Gas that gathers in a resist filter is bled through a hand-turned cap. You design the fixed half of that valve. All heights are above the filter head's top face.

It sits in an Rp 1/8 port of the PTFE head. The cap, when shut, starts at 10 mm with an M12 × 1 thread up to 17.5 mm. A lead-in follows to 19 mm, then a 9.5 mm bore to its ceiling at 28 mm. In the ceiling is a 90° conical seat, 3.6 mm wide and narrowing to 2.0 mm, with a 1.8 mm outlet behind it.

One and a half turns must open the vent. Resist must stay off the thread while bleeding; a 7 × 1.5 mm O-ring is available. Pressure is 0.34 MPa, with PGMEA, ethyl lactate and cyclohexanone present. No metal. 3,000 a year.

The body has to shut on the cap's seat and keep resist away from the thread. It is moulded in PFA, which resists the solvents.

A 90° cone at the tip, from 4.6 down to 1.2 mm, meets the seat. Below it a 1.8 mm cross hole at 25.4 mm lets gas out of the central bore. The 7 mm stub leaves about 1.2 mm all round inside the cap for it to reach the seat.

The O-ring sits at 22 mm on a 9.3 mm nose, above the M12 × 1 thread. The cap's straight bore starts 3 mm lower, so the seal holds for three turns. Its groove is turned after moulding, and a hollow end core forms the cone, so neither has a seam.

A 12 mm hexagon, 1 mm clear of the head, drives the taper thread home.

The model, in build123d:

```python
"""Vent body."""

from build123d import *

GLAND = 2.35
GROOVE_W = 2
LEAD_IN = 0.4
SOCKET_D = 9.5
SPIGOT_D = 9.3
PORT_D = 9.73
TAIL_L, TAIL_BORE = 7, 4.7  # ISO 7-1 R 1/8: the taper, drawn plain, wedges and seals in the PTFE
HEX_CORNERS = 1.1
EDGE = 0.5
NECK_D = 12
ROOF_T = 3
VENT_AF, VENT_HEX_Z, VENT_HEX_TOP, VENT_D, VENT_THREAD_Z = 12, 1, 8, 9.5, 11
VENT_CAP_Z = 10
VENT_CAP_H = 21
NOSE_Z, NOSE_GROOVE, NOSE_TOP = 17, 22, 24.2  # over the M12 x 1 thread, an O-ring keeps the resist off it
STUB_D, STUB_TOP, STUB_BORE, BLEED_D, BLEED_Z = 7, 27.5, 3.2, 1.8, 25.4  # with a cross hole under the cone
SEAT_D = 3.6
TIP_D = 1.2
VENT_SEAT_Z = VENT_CAP_Z + VENT_CAP_H - ROOF_T
VENT_PASSAGE = [(TAIL_BORE, -TAIL_L), (STUB_BORE, BLEED_Z + BLEED_D / 2 + 0.2)]
UP = (Align.CENTER, Align.CENTER, Align.MIN)


def half_section(*corners):
    """The section of a round piece, from (diameter, z) or (diameter, z, corner radius)."""
    with BuildSketch(Plane.XZ) as section:
        Polygon(*[(c[0] / 2, c[1]) for c in corners], align=None)
        for d, z, radius in (c for c in corners if len(c) == 3):
            fillet(section.vertices().sort_by_distance((d / 2, z, 0))[0], radius)
    return section.sketch


def tube(outside, bore, length):
    with BuildPart() as piece:
        Cylinder(outside / 2, length, align=UP)
        Hole(bore / 2)
    return piece.part


def ring_groove(bore, z):
    """The room for an O-ring that seals in this bore."""
    return Pos(0, 0, z - GROOVE_W / 2) * tube(bore, bore - GLAND, GROOVE_W)


def hexagon(across_flats, height):
    """A hexagon with rounded corners and a chamfer on top."""
    with BuildPart() as prism:
        with BuildSketch():
            RegularPolygon(across_flats / 2, 6, major_radius=False, rotation=90)
        extrude(amount=height)
        wide = across_flats * HEX_CORNERS
        revolve(half_section((0, 0), (wide, 0), (wide, height - EDGE), (wide - 2 * EDGE, height), (0, height)), mode=Mode.INTERSECT)
    return prism.part


def fitting_blank(across_flats, hex_z, hex_top, *neck):
    """Pipe thread, hexagon and the neck's outline above it, without the passage."""
    with BuildPart() as blank:
        revolve(half_section((0, -TAIL_L), (PORT_D - 2 * EDGE, -TAIL_L), (PORT_D, EDGE - TAIL_L), (PORT_D, hex_top), *neck))
        with Locations((0, 0, hex_z)):
            add(hexagon(across_flats, hex_top - hex_z))
    return blank.part


def cone_z(d):
    """The height at which the vent's cone has this diameter."""
    return VENT_SEAT_Z + (SEAT_D - d) / 2


def vent_moulding():
    """The vent body before its groove is cut."""
    root, c = SEAT_D + 2 * (VENT_SEAT_Z - STUB_TOP), LEAD_IN
    with BuildPart() as body:
        add(fitting_blank(VENT_AF, VENT_HEX_Z, VENT_HEX_TOP, (VENT_D, VENT_HEX_TOP), (VENT_D, VENT_CAP_Z), (NECK_D, VENT_THREAD_Z),
                          (NECK_D, NOSE_Z - EDGE), (NECK_D - 2 * EDGE, NOSE_Z), (SPIGOT_D, NOSE_Z), (SPIGOT_D, NOSE_TOP - c),
                          (SPIGOT_D - 2 * c, NOSE_TOP), (STUB_D, NOSE_TOP), (STUB_D, STUB_TOP), (0, STUB_TOP)))
        with Locations((0, 0, STUB_TOP)):
            Cone(root / 2, TIP_D / 2, cone_z(TIP_D) - STUB_TOP, align=UP)
        revolve(half_section((0, -TAIL_L), *VENT_PASSAGE, (0, VENT_PASSAGE[-1][1])), mode=Mode.SUBTRACT)
        with Locations((0, 0, BLEED_Z)):
            Cylinder(BLEED_D / 2, SPIGOT_D, rotation=(0, 90, 0), mode=Mode.SUBTRACT)
    return body.part


with BuildPart() as body:
    add(vent_moulding())
    add(ring_groove(SOCKET_D, NOSE_GROOVE), mode=Mode.SUBTRACT)

result = body.part
```
